A gripper's air cylinder is open at the foot of its body and needs a cap, 120 a year. Take the body's foot face as zero, positive into the cylinder.

The bore is 56 mm. The body is screwed down on a bracket, which has a round recess under the bore, 60.05 mm wide and 3 mm deep. The piston comes down to 5.5 and must stop there on your part. Air enters by a 3.3 mm port in the cylinder wall, centred at 4.8, and has to get under the whole piston even when it is right down.

Pressure is 6 bar. There is no space for screws, and the joint must stay tight against air.

The bracket can hold the cap, so it needs no fastening of its own. A 60 mm flange, 3 mm thick, fills the recess and is trapped between bracket and body. The air's push, 0.6 x π/4 x 56² = 1,480 N, goes straight into the bracket.

Above the flange a plug of 55.94 mm enters the bore. An O-ring in a groove 2 mm wide and 1.2 deep seals it, squeezing a 1.5 mm cord by a fifth.

The plug's top is stepped because of the port. Only a 16 mm boss in the middle rises to 5.5 and stops the piston. Around it the plug ends at 3.8, which leaves a 1.7 mm gap that the port opens into, so air reaches nearly the whole piston from the first moment.

It is turned from 6061 bar, with no holes to drill.

The model, in CadQuery:

```python
"""End cap."""

import cadquery as cq

BORE_D = 56
PISTON_Z = 5.5
GROOVE_W = 2
GROOVE_DEEP = 1.2
END_CAP_D, END_CAP_H = 60, 3


def grooved(r, z):
    """The stretch of a profile that holds an O-ring."""
    return [(r, z - GROOVE_W / 2), (BORE_D / 2 - GROOVE_DEEP, z - GROOVE_W / 2), (BORE_D / 2 - GROOVE_DEEP, z + GROOVE_W / 2), (r, z + GROOVE_W / 2)]


END_SEAL_Z = 1.8


def end_cap_profile():
    r = BORE_D / 2 - 0.03
    return [(0, -END_CAP_H), (END_CAP_D / 2, -END_CAP_H), (END_CAP_D / 2, 0), (r, 0), *grooved(r, END_SEAL_Z), (r, PISTON_Z - 1.7), (8, PISTON_Z - 1.7), (8, PISTON_Z), (0, PISTON_Z)]


result = cq.Workplane("XZ").polyline(end_cap_profile()).close().revolve(360, (0, 0, 0), (0, 1, 0))
```
